In a small shut-off valve for reactive vapours, a metal diaphragm closes onto this soft ring. Heights are from the floor of its groove.

- The groove in the steel body is 9.2 mm outside, 4.9 mm inside and 1.8 mm deep.
- After fitting, the top 0.8 mm of the groove's outer wall is bent inwards by 0.25 mm.
- The closed diaphragm is pressed to a 46 mm crown radius. Its underside is at 2.3 mm where the radius is 4.2 mm.
- Closing force: 300 N, held for long periods.
- Gases: nitrogen, water vapour, trimethylaluminium, titanium tetrachloride, from vacuum to 10 bar.
- Up to 120 °C in use. Baked at 200 °C without load.
- It must neither lift out nor trap vapour. 5,000 a year.

The gases and the 200 °C bake leave few soft materials. PFA resists both. I turn it from rod, since it is a plain ring with close diameters.

The land runs from the 4.9 mm bore to 8.4 mm, which is 36.6 mm². At 300 N that is 8.2 MPa, high for warm PFA, so the ring is 2.3 mm tall and only its top 0.5 mm stands out of the groove. Steel confines the rest.

The top is dished by 0.12 mm from its outer edge to the bore. That follows the 46 mm crown, so the whole land bears and not just one edge.

Outside, the ring is 9.28 mm, a 0.08 mm press in the groove, with a small lead-in at the bottom. Its upper 1.3 mm tapers in by 0.44 mm a side. The bent wall lies on this taper and holds the ring down.

The model, in build123d:

```python
"""Seat."""

from math import radians, tan
from build123d import *

BREAK = 0.3
SLOPE = tan(radians(30))  # of the lead-in, 30 degrees from the axis
SEAT_D = 9.2
SEAT_BORE = 4.9
SEAT_H = 2.3
SEAT_PRESS = 0.08
SEAT_CONE_H = 1.3
SEAT_LEAN = 0.4
SEAT_DISH = 0.12

r = (SEAT_D + SEAT_PRESS) / 2
with BuildPart() as seat:
    with BuildSketch(Plane.XZ):
        Polygon((SEAT_BORE / 2, 0), (r - BREAK * SLOPE, 0), (r, BREAK), (r, SEAT_H - SEAT_CONE_H),
                (SEAT_D / 2 - SEAT_LEAN, SEAT_H), (SEAT_BORE / 2, SEAT_H - SEAT_DISH), align=None)
    revolve(axis=Axis.Z)

result = seat.part
```
